Design the foot that carries a treadmill's rear corner and lets the machine rock when its front is raised.

It mounts under a flat steel sole 70 mm wide and 105 mm long, 4.76 mm thick, whose underside must stand 48 mm above the floor. Measured from the sole's rear edge on its centre line, there are two tapped M5 holes, 26 and 66 mm forward.

Worst load is about 2,200 N, when a heavy runner lands at the rear end of the belt. The frame tilts up to 7° nose-up, with no hinge anywhere else at the rear. The foot must not mark or slip on household floors, and nothing metal may touch the floor. The room is dry. There are two on each machine, so 4,000 a year.

The foot has to grip, cushion and act as the rear hinge, so it is one block of pressed rubber that gives over the 7° tilt.

It is 48 mm high and 68 mm wide at the top, with sides drawn in 4° to leave the mould. Two wells open from below, 44 x 34 mm at the mouth and 42 mm deep, leave a 6 mm floor under the sole. An M5 screw and washer clamp that floor at each 5.5 mm hole, and the screw heads sit about 37 mm above the ground. The wells also thin the rubber, so it cures sooner.

About 3,600 mm² of rubber remains on the floor: 2,200 / 3,600 = 0.6 MPa when level. The outer side walls are still 8.6 mm thick there.

The model, in CadQuery:

```python
"""Rear foot, as it stands: z up from the floor, y forward, with the sole's rear edge at y = 40."""

from math import radians, tan
import cadquery as cq

LEG_W = 70
LEG_REAR = 40
LEG_KNEE = 145
LEG_LEAN = 10
FOOT_H = 48
FOOT_FLOOR = 6
FOOT_SCREW_Y = (66, 106)


def block(centre, size, amount, taper, radius, along=(0, 0, 1)):
    """A drafted block that stands on a rectangle."""
    profile = cq.Sketch().rect(*size).vertices().fillet(radius)
    plane = cq.Plane(origin=centre, xDir=(1, 0, 0), normal=along)
    return cq.Workplane(plane).placeSketch(profile).extrude(amount, taper=taper)


def rear_foot_body():
    heel = FOOT_H * tan(radians(LEG_LEAN))
    body = block(
        (0, (LEG_REAR - heel + LEG_KNEE) / 2, FOOT_H),
        (LEG_W - 2, LEG_KNEE - LEG_REAR + heel),
        FOOT_H,
        4,
        6,
        (0, 0, -1),
    )
    knee = (
        cq.Workplane("XY", origin=(0, LEG_KNEE, FOOT_H - 4))
        .transformed(rotate=(112, 0, 0))
        .rect(2 * LEG_W, 2 * LEG_W)
        .extrude(-FOOT_H)
    )
    return body.cut(knee)


foot = rear_foot_body()
for y in FOOT_SCREW_Y:  # wells for the screws
    foot = foot.cut(block((0, y - 5, 0), (44, 34), FOOT_H - FOOT_FLOOR, 3, 8))

screw_holes = (
    cq.Workplane("XY")
    .pushPoints([(0, y) for y in FOOT_SCREW_Y])
    .circle(5.5 / 2)
    .extrude(FOOT_H)
)

result = foot.cut(screw_holes)
```
